To give a classroom robot a face, two eyes stand on its flat roof.

- Each fits a roof slot 6 mm long and 3.2 mm wide, with nibs 2.7 mm apart; the roof is 3 mm thick. The slots lie side by side, 34 mm from middle to middle.
- Gears turn 7.8 mm below the roof's underside.
- The robot's height limit leaves 50 mm above the roof.
- The eye must show a pupil from the front without paint or stickers.
- Children push it in and pull it out by hand; no glue.
- Dry indoor use. 8,000 a year.

The slot wants board of about 3 mm and the eye is a flat outline, so laser-cut MDF does it. The same laser marks the pupil: a scored ring 15 mm across, 0.6 mm wide and 0.3 mm deep, which needs no second process.

The disc is 30 mm across. With the slots 34 mm apart that leaves 4 mm between the eyes, and the top stands 30 mm above the roof.

A tab 6 mm wide reaches 5 mm below the disc. It passes the 3 mm roof, so the nibs hold it on full thickness, and ends 2 mm below, at least 5.8 mm from the gears. Its corners are rounded by 0.5 mm so that a child finds the slot.

The model, in FreeCAD:

```python
"""Eye."""

import FreeCAD as App
import Part
from FreeCAD import Vector

BOARD = 3
TAB_R = 0.5  # lead-in on the corners of tabs
EYE_D, PUPIL_D, EYE_TAB, EYE_TAB_LENGTH = 30, 15, 6, 5
SCORE_WIDTH, SCORE_DEPTH = 0.6, 0.3

eye = Part.makeCylinder(EYE_D / 2, BOARD)
tab = Part.makeBox(
    EYE_TAB, 2 * EYE_TAB_LENGTH, BOARD,
    Vector(-EYE_TAB / 2, -EYE_D / 2 - EYE_TAB_LENGTH, 0),
)
corners = [e for e in tab.Edges if abs(e.CenterOfMass.z - BOARD / 2) < 1e-6]
tab = tab.makeFillet(TAB_R, corners)
eye = eye.fuse(tab).removeSplitter()

base = Vector(0, 0, BOARD - SCORE_DEPTH)
score = Part.makeCylinder((PUPIL_D + SCORE_WIDTH) / 2, SCORE_DEPTH, base).cut(
    Part.makeCylinder((PUPIL_D - SCORE_WIDTH) / 2, SCORE_DEPTH, base)
)
eye = eye.cut(score)

result = eye
Part.show(result)
```
